- Carries a caster's wheel and turns about its stem between two rows of 4 mm balls.
- Datum: stem axis, at the upper balls' centres.
- Upper balls: 27.5 mm circle. Lower: 21 mm circle, 4.72 mm down. Each row needs 0.15 mm free height.
- Kingpin: 9.5 mm.
- Fixed rings: above, 36 mm across, reaching 0.2 mm down; below, 29 mm across, reaching 8.8 mm down.
- Wheel axis: 19 mm behind, 46.8 mm down. Wheel 63.5 mm across, 21 mm wide; hub 25 mm long, needing 1 mm side play.
- Axle: 7.8 mm shank entering from one side, 5.8 mm end at the other.
- Brake tabs, both sides: 3.2 by 7.5 mm, centred 21.3 mm above the wheel axis, tops leaning 4 degrees back.
- Load: 350 N upward at the axle; up to 290 N on one ball.
- Outdoors. Caster limit 215 g; the rest weighs about 135 g.
- 300,000 a year.

One sheet can carry both ball tracks and the wheel, so I draw the fork from 2 mm DC01 steel. At about 60 g it keeps the caster under its limit; 3 mm sheet would add some 29 g and break it.

The crown steps up over the lower balls, so its underside forms their track. The upper track is coined 0.5 mm deep to give it an outer flank. Only the crown is carbonitrided, for the ball loads. The legs stay soft and can be set to width. Zinc plating covers the whole.

The crown is 36.5 mm across and clears the lower ring by about 1.5 mm. An 11 mm hole clears the kingpin, as the balls do the centring. Behind, the shape narrows to flat legs 26 mm apart inside.

The axle holes are 8 mm and 6 mm, pierced after drawing so that they line up. At least 4.2 mm of metal surrounds them. Each leg has a 3.6 by 8 mm slot for the brake tab.

The model, in FreeCAD:

```python
"""Fork. The drawn sheet coined, trimmed to two legs, and pierced; the origin is the middle of the upper ring of balls."""

import math
import FreeCAD as App
import Part
from FreeCAD import Vector

WHEEL_D = 63.5
SEAT_Z = 87  # floor to the top of the stem's hexagon, which sits on the upper fixed ring
OFFSET = 19  # the axle trails the stem by this
BALL_D = 4
SWIVEL_PLAY = 0.3  # axial, over both rows; the tracks are pressed, hardened and greased, and run unground
TRACK_R = BALL_D / 2 + SWIVEL_PLAY / 4
UPPER_R = 13.75
LOWER_R = 10.5
SHEET_T = 2
FLANK = 35  # the tracks run on so many degrees inside their balls, into a dished middle
COIN = 0.5  # the crown's upper track is sunk by this, which gives it an outer flank
HEX_H = 5.5
CROWN_R = 18.25
FORK_W, CROWN_HOLE = 30, 11
TAIL_X, TAIL_DROP, TAIL_EDGE_R, BLEND_R = 25.3, 4, 4, 7
SKIRT_DROP, THROAT_X, THROAT_R, TIP_R = 8.5, -9.8, 7, 8.2
SLOT_W, SLOT_H, SLOT_R, SLOT_UP, SLOT_LEAN = 3.6, 8, 0.3, 21.3, 4  # takes a brake's tab
DRAW_DEPTH, DRAW_LENGTH = 60, 35  # the drawn shape before it is trimmed
BORE_D = 8
FAR_HOLE = 6
AXLE_Z = WHEEL_D / 2
ROW_GAP = 2 * TRACK_R + SHEET_T  # the two rows face each other across a step in the crown
DISH = ROW_GAP * (1 - math.cos(math.radians(FLANK)))
RACE_SEAT = TRACK_R - DISH  # from a ring of balls to the flat middle of its fixed ring
STEP = math.degrees(math.asin((UPPER_R - LOWER_R) / ROW_GAP))
ROW_DROP = ROW_GAP * math.cos(math.radians(STEP)) - COIN
UPPER_Z = SEAT_Z - HEX_H - SHEET_T - RACE_SEAT
AXLE_AT = Vector(OFFSET, 0, AXLE_Z - UPPER_Z)
SLOT_AT = AXLE_AT + Vector(0, 0, SLOT_UP)


def fork_form():
    """The outside of the fork as drawn: a round crown, raised over the lower track and blended into a flat tail."""
    edge_r = CROWN_R - UPPER_R
    ridge_r = TRACK_R + SHEET_T
    step, flank = math.radians(STEP), math.radians(FLANK)

    def around(centre, r, angle):
        """The point at an angle from straight up, positive outwards."""
        return centre + Vector(r * math.sin(angle), 0, r * math.cos(angle))

    edge_centre = Vector(UPPER_R, 0, COIN - TRACK_R - edge_r)
    upper_centre = Vector(UPPER_R, 0, COIN)
    ridge_centre = Vector(LOWER_R, 0, -ROW_DROP)
    dish_centre = around(ridge_centre, ROW_GAP, -flank)

    bottom_middle = Vector(0, 0, -DRAW_DEPTH)
    bottom_edge = Vector(CROWN_R, 0, -DRAW_DEPTH)
    edge_start = Vector(CROWN_R, 0, COIN - TRACK_R - edge_r)
    edge_end = Vector(UPPER_R, 0, COIN - TRACK_R)
    ridge_start = around(ridge_centre, ridge_r, step)
    ridge_end = around(ridge_centre, ridge_r, -flank)
    dish_end = dish_centre - Vector(0, 0, TRACK_R)
    top_middle = Vector(0, 0, dish_end.z)
    outline = [
        Part.LineSegment(bottom_middle, bottom_edge),
        Part.LineSegment(bottom_edge, edge_start),
        Part.Arc(edge_start, around(edge_centre, edge_r, math.pi / 4), edge_end),
        Part.Arc(edge_end, around(upper_centre, -TRACK_R, step / 2), ridge_start),
        Part.Arc(ridge_start, around(ridge_centre, ridge_r, 0), ridge_end),
        Part.Arc(ridge_end, around(dish_centre, -TRACK_R, -flank / 2), dish_end),
        Part.LineSegment(dish_end, top_middle),
        Part.LineSegment(top_middle, bottom_middle),
    ]
    section = Part.Face(Part.Wire([curve.toShape() for curve in outline]))
    # revolved from the front, so that the closing line stays clear of the tail
    section.rotate(Vector(0, 0, 0), Vector(0, 0, 1), 180)
    crown = section.revolve(Vector(0, 0, 0), Vector(0, 0, 1), 360)

    tail = Part.makeBox(
        DRAW_LENGTH, FORK_W, DRAW_DEPTH - TAIL_DROP, Vector(0, -FORK_W / 2, -DRAW_DEPTH)
    )
    top_edges = [
        e for e in tail.Edges
        if e.BoundBox.XLength > DRAW_LENGTH / 2 and e.CenterOfMass.z > -TAIL_DROP - 1
    ]
    tail = tail.makeFillet(TAIL_EDGE_R, top_edges)

    form = crown.fuse(tail).removeSplitter()
    # the seam between crown and tail
    seam_box = App.BoundBox(CROWN_R / 2, -CROWN_R, 1 - DRAW_DEPTH, CROWN_R, CROWN_R, 0)
    seam = [e for e in form.Edges if seam_box.isInside(e.CenterOfMass)]
    return form.makeFillet(BLEND_R, seam).Solids[0]


def fork_shell():
    """The drawn sheet, open below and at the tail."""
    form = fork_form()
    open_faces = [
        f for f in form.Faces
        if f.CenterOfMass.z < 1 - DRAW_DEPTH or f.CenterOfMass.x > DRAW_LENGTH - 1
    ]
    return form.makeThickness(open_faces, -SHEET_T, 1e-4, True)


def tip_tangent(x, z, side):
    """Where a line from a point of the side view touches the round tip; side is 1 or -1."""
    dx, dz = x - AXLE_AT.x, z - AXLE_AT.z
    angle = math.atan2(dz, dx) + side * math.acos(TIP_R / math.hypot(dx, dz))
    return AXLE_AT + Vector(TIP_R * math.cos(angle), 0, TIP_R * math.sin(angle))


front = tip_tangent(THROAT_X, -SKIRT_DROP, 1)
rear = tip_tangent(TAIL_X, 0, -1)
throat = Vector(THROAT_X, 0, -SKIRT_DROP)
tip = Part.Arc(front, AXLE_AT - Vector(0, 0, TIP_R), rear).toShape()
rest = Part.makePolygon([
    rear,
    Vector(TAIL_X, 0, 0),
    Vector(-CROWN_R - 1, 0, 0),
    Vector(-CROWN_R - 1, 0, -SKIRT_DROP),
    throat,
    front,
])
side = Part.Face(Part.Wire([tip] + rest.Edges))
side.translate(Vector(0, -CROWN_R - 1, 0))
side = side.extrude(Vector(0, 2 * (CROWN_R + 1), 0))
throat_edge = min(side.Edges, key=lambda e: e.CenterOfMass.distanceToPoint(throat))
side = side.makeFillet(THROAT_R, [throat_edge])

far_hole = Part.makeCylinder(
    FAR_HOLE / 2, 2 * (CROWN_R + 1), AXLE_AT + Vector(0, CROWN_R + 1, 0), Vector(0, -1, 0)
)
slot = Part.makeBox(
    SLOT_W, 2 * (CROWN_R + 1), SLOT_H, Vector(-SLOT_W / 2, -CROWN_R - 1, -SLOT_H / 2)
)
slot = slot.makeFillet(SLOT_R, [e for e in slot.Edges if e.BoundBox.YLength > SLOT_H])
slot.rotate(Vector(0, 0, 0), Vector(0, 1, 0), SLOT_LEAN)
slot.translate(SLOT_AT)
bore = Part.makeCylinder(BORE_D / 2, FORK_W, AXLE_AT, Vector(0, -1, 0))
crown_hole = Part.makeCylinder(CROWN_HOLE / 2, DRAW_DEPTH, Vector(0, 0, -DRAW_DEPTH))

result = (
    fork_shell()
    .cut(Part.makeTorus(UPPER_R, TRACK_R))
    .common(side)
    .cut(far_hole)
    .cut(slot)
    .cut(bore)
    .cut(crown_hole)
    .removeSplitter()
)
Part.show(result)
```
